In a robot's elbow a motor pinion drives the hollow input of a bought 69 to 1 reducer through this gear. Datum: the input's end face, on its axis.

- Pinion: 40 teeth, module 1.5, 20°, spur. Centre distance 75 mm, which fits and run-out may close by 0.1 mm. The gear has 60 teeth.
- Input hub: 52 mm outside diameter, 32 mm bore, six M4 threads 8 mm deep on a 42 mm circle.
- The reducer's case begins 6 mm behind the datum.
- A standing tube of 30 mm passes through the middle.
- Room: 110 mm across, 19 mm ahead of the datum, but only 14 mm at a 12 mm boss in the housing, 30 mm off the axis.
- Peak torque at the joint 500 N m, with 80 % efficiency: 9.1 N m here. Up to 3,100 rpm, both ways, in oil.
- The shop cannot grind teeth.
- 1,000 a year.

The peak tooth load is 9.1 N m / 0.045 m, about 200 N, so wear and accuracy matter more than strength. Teeth that are quenched need grinding afterwards, and that is ruled out. I turn the blank from tempered 42CrMo4, finish-hob it and nitride it, which hardens the flanks without a quench. Only the pilot is ground after that.

The gear is 93 mm across the tips and 14 mm wide. It reaches 11 mm ahead of the datum, 3 mm short of the housing's boss. A 52 mm recess, 3 mm deep, centres it on the outside of the input hub and stays 3 mm clear of the case. The 32 mm bore clears the standing tube by 1 mm all round.

Six M4 heads sink fully into 5 mm counterbores and clamp 6 mm of steel; M4 × 12 screws then have 6 mm of thread. The teeth are thinned by 0.06 mm. With a pinion thinned as much, the mesh runs free until the centres close by 0.16 mm, which covers the 0.1.

CAD program (CadQuery, mm):

```python
"""Gear on the input of the elbow's reducer (axis A3). z = 0 is the face with the screw heads, and z points to the reducer; the brief's datum is at z = 11."""

import math
import cadquery as cq

LEAD_IN = 0.5
PILOT = 3
THREAD = 4
CLEAR = 4.5
HEAD = 7  # ISO 4762: diameter
INPUT = 52  # the reducer's input: diameter
SHAFT_BORE = 32
INPUT_BOLTS = (42, 6)  # circle, count
WHEEL_TEETH = 60
ELBOW_MODULE = 1.5
ELBOW_FACE = 14
BACKLASH = 0.06


def polar(radius, angle):
    return radius * math.cos(math.radians(angle)), radius * math.sin(math.radians(angle))


def tooth_gaps(module, teeth, face):
    """What a hob takes off a blank: involute teeth of 20 degrees, the first on +x."""
    pitch = module * teeth / 2
    base, root, tip = pitch * math.cos(math.radians(20)), pitch - 1.25 * module, pitch + 1.2 * module
    start = pitch - 0.85 * module

    def unrolled(r):
        a = math.acos(min(base / r, 1))
        return math.degrees(math.tan(a) - a)

    def half(r):
        return math.degrees((math.pi * module / 2 - BACKLASH) / (2 * pitch)) + unrolled(pitch) - unrolled(r)

    def at(r, angle):
        return cq.Vector(*polar(r, angle), 0)

    left = [at(r, half(r)) for r in (start, pitch, tip)]
    right = [at(r, 360 / teeth - half(r)) for r in (start, pitch, tip)]
    feet = at(root, 180 / teeth - 10 / teeth), at(root, 180 / teeth + 10 / teeth)
    floor = feet[1] - feet[0]
    outline = cq.Wire.assembleEdges([
        cq.Edge.makeLine(*feet),
        cq.Edge.makeTangentArc(feet[1], floor, right[0]),
        cq.Edge.makeThreePointArc(*right),
        cq.Edge.makeLine(right[2], left[2]),
        cq.Edge.makeThreePointArc(*reversed(left)),
        cq.Edge.makeTangentArc(feet[0], floor * -1, left[0]),
    ])
    gap = cq.Solid.extrudeLinear(outline, [], cq.Vector(0, 0, face))
    return cq.Workplane("XY").polarArray(0, 0, 360, teeth).eachpoint(lambda loc: gap.moved(loc))


tip = ELBOW_MODULE * (WHEEL_TEETH + 2) / 2
bore, recess = SHAFT_BORE / 2, INPUT / 2
seat = ELBOW_FACE - PILOT

# half section (radius, z), with lead-in chamfers
blank = (
    cq.Workplane("XZ")
    .polyline([
        (tip - LEAD_IN, 0),
        (tip, LEAD_IN),
        (tip, ELBOW_FACE - LEAD_IN),
        (tip - LEAD_IN, ELBOW_FACE),
        (recess + LEAD_IN, ELBOW_FACE),
        (recess, ELBOW_FACE - LEAD_IN),
        (recess, seat),
        (bore + LEAD_IN, seat),
        (bore, seat - LEAD_IN),
        (bore, LEAD_IN),
        (bore + LEAD_IN, 0),
    ])
    .close()
    .revolve(360, (0, 0, 0), (0, 1, 0))
)

# input screws
circle, count = INPUT_BOLTS
drilled = (
    blank.faces("<Z")
    .workplane(origin=(0, 0, 0))
    .polarArray(circle / 2, 180 / count, 360, count)
    .cboreHole(CLEAR, HEAD + 1, THREAD + 1)
)

result = drilled.cut(tooth_gaps(ELBOW_MODULE, WHEEL_TEETH, ELBOW_FACE))
```
